Please design the hand grip for the release handle of a pitching machine. The coach holds it forward with up to 16 N, then pulls back with up to 50 N, hundreds of times in a session, often with wet or gloved hands.

It goes on the end of a 20 mm square steel tube with 3 mm corner radii. That end is open and must be covered. Measured from the tube's end, a hand guard crosses the tube's axis at 113 mm and leans towards the hand at 60 degrees to the tube. The grip must not need glue and must not creep off. Sun and rain all season; 4,000 a year.

A square tube is hard on the hand, so the grip is round outside, 32 mm across its end collars, and square inside. The square bore also stops it turning.

It is moulded in EPDM rubber, which bears sun and rain. The bore is 19 mm on a 20 mm tube, and this stretch holds the grip without glue. It covers 104 mm of tube, a full hand's width, and stops short of the guard. A 4 mm floor closes the tube's end. A 3 mm hole in the floor lets the trapped air out while the grip is pushed on.

Shallow cross grooves, staggered from row to row, and six long grooves between the rows give wet hands a hold. The part is compression-moulded between two halves round a square mandrel, whose pin forms the vent.

CAD program (OpenSCAD, mm):

```openscad
// Grip. z runs from the open mouth, beside the guard, to the closed end; the tube's end lies at z = 104.

$fn = 96;

STRETCH = 1;
BAR = 20;
BAR_R = 3;
GRIP_L = 108;
GRIP_FLOOR = 4;

radius = 16;
collar = 10;
groove_pitch = 18;
rows = 6;
end = [[0, 0], [radius - 1.5, 0], [radius, 2], [radius, collar - 3], [radius - 1, collar]];

bulge = 0.8;
bulge_steps = 24;
groove_fn = 32;
eps = 0.01;

// arc between the collars, without its end points
function bulge_arc() =
    let (
        half = GRIP_L / 2 - collar,
        r = (half * half + bulge * bulge) / (2 * bulge),
        a = asin(half / r)
    )
    [for (i = [1 : bulge_steps - 1])
        let (t = a * (2 * i / bulge_steps - 1))
        [radius - 1 + bulge - r * (1 - cos(t)), GRIP_L / 2 + r * sin(t)]];

module body() {
    rotate_extrude()
        polygon(concat(
            end,
            bulge_arc(),
            [for (i = [len(end) - 1 : -1 : 0]) [end[i][0], GRIP_L - end[i][1]]]
        ));
}

module ring_grooves() {
    for (z = [collar / 2, GRIP_L - collar / 2])
        rotate_extrude()
            translate([radius + 0.2, z])
                circle(r = 1, $fn = groove_fn);
}

module cross_grooves(row) {
    shift = (row % 2 == 0 ? 1 : -1) * groove_pitch / 4;
    rotate((row + 0.5) * 360 / rows)
        for (i = [0 : 3])
            translate([0, 0, GRIP_L / 2 + shift + (i - 1.5) * groove_pitch])
                rotate_extrude(angle = 360 / rows)
                    translate([radius, 0])
                        circle(r = 1, $fn = groove_fn);
}

module long_grooves() {
    for (i = [0 : rows - 1])
        rotate((i + 0.5) * 360 / rows)
            translate([radius + 0.3, 0, 1.25 * collar])
                cylinder(d = 2 * sqrt(2), h = GRIP_L - 2.5 * collar, $fn = 4);
}

module socket() {
    corner_r = BAR_R - STRETCH / 2;
    translate([0, 0, -eps])
        linear_extrude(GRIP_L - GRIP_FLOOR + eps)
            offset(r = corner_r)
                square(BAR - STRETCH - 2 * corner_r, center = true);
}

difference() {
    body();

    ring_grooves();

    for (row = [0 : rows - 1]) // cross grooves, staggered from row to row
        cross_grooves(row);

    long_grooves();

    // stretches over the handle
    socket();

    translate([0, 0, -eps])
        cylinder(r = 1.5, h = GRIP_L + 2 * eps); // vent
}
```
